Here's the input shaft of a small strain wave gear in a robot's wrist. A belt drives it at up to 4,300 rpm with 0.32 N m. Positions run along the axis from the shaft's inner end:

- 0 to 5: ball bearing, bore 5, which must let the shaft float endwise.
- 14.5 to 27.7: wave generator, bore 6, held by two M3 set screws at 17.75, 90° apart.
- 27.7 to 31.2: ball bearing, bore 6, in the gear's cover. The generator's nose rests against its inner ring.
- 31.5 to 33.5: lip seal for a 7 mm shaft, flush with the cover's outside.
- 37.5: middle of a 6 mm wide HTD 3M belt, 30 teeth, 1:1. The motor's pulley has a flange on each side of the belt.
- 44: inside of the outer cover.

Grease lies behind the seal. The belt comes off over the outer end. 200 a year.

Only 10.5 mm lie between the seal's cover and the outer cover. A separate pulley with 7 mm of teeth and a clamping hub would not fit, so pulley and shaft are one piece of C45, turned from bar.

The teeth are 7 mm wide, from 34 to 41, and leave 3 mm to the outer cover. There are no flanges on this pulley, so the belt slips off the end when it is changed; in use, the flanges on the motor's pulley keep it in place. Below it a 7 mm collar runs in the seal, and its shoulder at 31.2 rests on the cover bearing. The generator's nose holds the same ring from the other side, which fixes the shaft endwise.

The 6 mm length carries the torque: 16 × 320 / (π × 5.98³) = 7.6 MPa in the full section. The inner journal is 4.97 mm, loose enough to float in its bearing. Two shallow flats, 90° apart, take the set screws' tips, so any burrs stay clear of the bore.

The part in FreeCAD (millimetres):

```python
"""J5 pulley shaft. Z runs from its inner end, at z = 24.5, to the pulley: take 24.5 off z for the brief's positions."""

import math
import FreeCAD as App
import Part
from FreeCAD import Vector

FIT = 0.03  # comes off each made spigot
SPLINE_W = 6
CUP_DEPTH = 18.5
WAVE_HUB_L = 6.5
WAVE_BORE = 6
WAVE_FLAT = 0.5
BELT_PITCH, BELT_WIDTH, BELT_TEETH, BELT_LAND = 3, 6, 30, 0.38
GAP_R, GAP_DEEP, GAP_CORNER = 0.91, 1.28, 0.3
FLANK = 7  # degrees by which each side of a gap opens
J5_BEARING_W = 7
BEARING_685_BORE, BEARING_685_W = 5, 5
BEARING_686_W = 3.5
INPUT_SEAL_BORE = 7
WRIST_HALF = 34
WRIST_SEAT = WRIST_HALF - J5_BEARING_W  # bearings and flexspline


def polar(r, angle):
    return Vector(r * math.cos(math.radians(angle)), r * math.sin(math.radians(angle)), 0)


def gap_flank(tip):
    """One side of a gap on +X: the centre of its bottom, both ends of its straight flank, the centre of the tooth's corner, and where that meets the rim."""
    normal, along = polar(1, FLANK + 90), polar(1, FLANK)
    bottom = Vector(tip - GAP_DEEP + GAP_R, 0, 0)
    aside = bottom.dot(normal) + GAP_R + GAP_CORNER
    corner = normal * aside + along * math.sqrt((tip - GAP_CORNER) ** 2 - aside**2)
    rim = corner * (tip / corner.Length)
    return bottom, bottom + normal * GAP_R, corner - normal * GAP_CORNER, corner, rim


def toothed(tip):
    """The pulley's toothed section, at z = 0."""
    bottom, low, high, corner, rim = gap_flank(tip)
    way = (high - corner) + (rim - corner)
    bend = corner + way * (GAP_CORNER / way.Length)
    low2, high2, bend2, rim2 = [Vector(p.x, -p.y, 0) for p in (low, high, bend, rim)]
    step = 360 / BELT_TEETH
    next_rim = polar(tip, step - math.degrees(math.atan2(rim.y, rim.x)))
    # one gap and the land after it, anticlockwise
    edges = [
        Part.Arc(rim2, bend2, high2).toShape(),
        Part.LineSegment(high2, low2).toShape(),
        Part.Arc(low2, bottom - Vector(GAP_R, 0, 0), low).toShape(),
        Part.LineSegment(low, high).toShape(),
        Part.Arc(high, bend, rim).toShape(),
        Part.Arc(rim, polar(tip, step / 2), next_rim).toShape(),
    ]
    first_gap = 90 + step / 2
    outline = [e.rotated(Vector(0, 0, 0), Vector(0, 0, 1), first_gap + k * step) for k in range(BELT_TEETH) for e in edges]
    return Part.Face(Part.Wire(outline))


J5_UNIT = WRIST_SEAT + CUP_DEPTH
INPUT_COVER_T = 6.5
INPUT_COVER_RELIEF = 0.7
J5_COVER = J5_UNIT + SPLINE_W
INPUT_BEARING_TOP = INPUT_COVER_RELIEF + BEARING_686_W
J5_TEETH_AT, J5_TEETH_W = J5_COVER + INPUT_COVER_T + 0.5, BELT_WIDTH + 1
JOURNAL_AT, SHAFT_COLLAR = WRIST_SEAT - BEARING_685_W / 2, J5_COVER + INPUT_BEARING_TOP
JOURNAL_D, JOURNAL_END, SHAFT_D = BEARING_685_BORE - FIT, JOURNAL_AT + BEARING_685_W + 0.5, WAVE_BORE - 0.02  # the journal floats in its bearing
CENTRE_HOLE = 1.8  # deep, 60 degrees
CHAMFER = 0.3

PULLEY_SHAFT_SECTION = [
    (0, JOURNAL_AT + CENTRE_HOLE),
    (CENTRE_HOLE * math.tan(math.radians(30)), JOURNAL_AT),
    (JOURNAL_D / 2 - CHAMFER, JOURNAL_AT),
    (JOURNAL_D / 2, JOURNAL_AT + CHAMFER),
    (JOURNAL_D / 2, JOURNAL_END),
    (SHAFT_D / 2, JOURNAL_END),
    (SHAFT_D / 2, SHAFT_COLLAR),
    (INPUT_SEAL_BORE / 2, SHAFT_COLLAR),
    (INPUT_SEAL_BORE / 2, J5_TEETH_AT),
    (0, J5_TEETH_AT),
]
points = [Vector(r, 0, z) for r, z in PULLEY_SHAFT_SECTION]
section = Part.Face(Part.makePolygon(points + points[:1]))
shaft = section.revolve(Vector(0, 0, 0), Vector(0, 0, 1), 360)

pulley = toothed(BELT_PITCH * BELT_TEETH / math.tau - BELT_LAND).extrude(Vector(0, 0, J5_TEETH_W))
pulley.translate(Vector(0, 0, J5_TEETH_AT))
shaft = shaft.fuse(pulley).removeSplitter()

# the set screws' tips lie sunk in the flats
flat = Part.makeCylinder(2, 1)
flat.Placement = App.Placement(Vector(0, WAVE_FLAT - WAVE_BORE / 2, J5_UNIT - WAVE_HUB_L / 2), App.Rotation(Vector(1, 0, 0), 90))
for turn in (0, 90):
    shaft = shaft.cut(flat.rotated(Vector(0, 0, 0), Vector(0, 0, 1), turn))

result = shaft
Part.show(result)
```
